After winding, each slot of a 400 V motor's stator is still open to the bore, and two coils of different phases may lie side by side in it. This piece closes the slot and parts the coils.

Distances are from the motor's axis, along the slot's middle:
- Slot film lies on the tooth tips at 18.88 mm, 5.4 mm wide inside, with a 2 mm gap at the mouth. It covers the slot's bottom at 26.92 mm.
- The coils leave a lane 1.8 mm wide. Their inner faces start 19.5 mm out, measured along the teeth, which stand 15° to either side, and are square to them.
- Core 70 mm long, film 74 mm. The piece enters from one end.
- At least 2 mm of creepage from copper to core at the mouth.
- Winding at 143 °C; impregnated afterwards.

Needed: twelve a motor, 60,000 a year.

One section along the whole slot does both jobs, so I make it as an extruded profile sawn to length. PPS-GF40 bears the 143 °C and is stiff enough to be pushed in from the end.

The section is a T. Its head is 5 mm wide and lies on the film's lips, 1.5 mm past the mouth on each side. With 0.53 mm at the head's edge and the film's thickness, creepage comes to about 2.2 mm. The head's back slopes at 15° to follow the coils' faces, so it grows thicker toward the middle and wastes little room. It stays 0.1 mm clear of those faces. A head that filled the room would be 0.64 mm thick at its edge and give 2.3 mm of creepage, but with no play for uneven turns it could jam or scrape the enamel on its way in.

The web is 1.2 mm thick in the 1.8 mm lane, which leaves 0.3 mm a side for uneven turns. It ends 0.1 mm short of the film at the slot's bottom, so the wedge cannot jam there.

At 80 mm it stands out 3 mm past the film at each end and keeps the coils apart there too. The long edges are rounded by 0.2 mm. Sharp sawn ends would scrape film and enamel, so both are rounded by 0.15 mm after sawing, and either may enter first.

The model, in CadQuery:

```python
"""Slot wedge."""

import math
import cadquery as cq

SHEET = 0.35
SHEETS = 200
STACK_LONG = SHEET * SHEETS
SLOTS = 12
SLOT_IN = 18.7
SLOT_OUT = 27.1
HALF_PITCH = 180 / SLOTS
LINER_THICK = 0.18
WEDGE_WIDE, WEDGE_WEB, WEDGE_OVER, WEDGE_PLAY = 5, 1.2, 5, 0.1  # its head shuts the liner, with 2.2 of creepage; its web parts the coils
WEDGE_END_ROUND = 0.15  # on the sawn ends, which slide along film and enamel; less than the long edges' 0.2, to run round them
COIL_IN = 19.5


def lean(depth, degrees):
    return depth * math.tan(math.radians(degrees))


def wedge_section():
    """A T: its head lies on the liner's lips under both coils, and its web stands in the lane between them."""
    foot, tip = SLOT_IN + LINER_THICK, SLOT_OUT - LINER_THICK - WEDGE_PLAY
    shoulder = [((COIL_IN - WEDGE_PLAY) / math.cos(math.radians(HALF_PITCH)) - lean(y, HALF_PITCH), y) for y in (WEDGE_WIDE / 2, WEDGE_WEB / 2)]
    half = [(foot, WEDGE_WIDE / 2), *shoulder, (tip, WEDGE_WEB / 2)]
    return cq.Workplane("XY").polyline([(x, -y) for x, y in half] + half[::-1]).close()


wedge = (
    wedge_section()
    .extrude(STACK_LONG + 2 * WEDGE_OVER)
    .edges("|Z")
    .fillet(0.2)
    .faces("<Z or >Z")
    .edges()
    .fillet(WEDGE_END_ROUND)
)

result = wedge
```
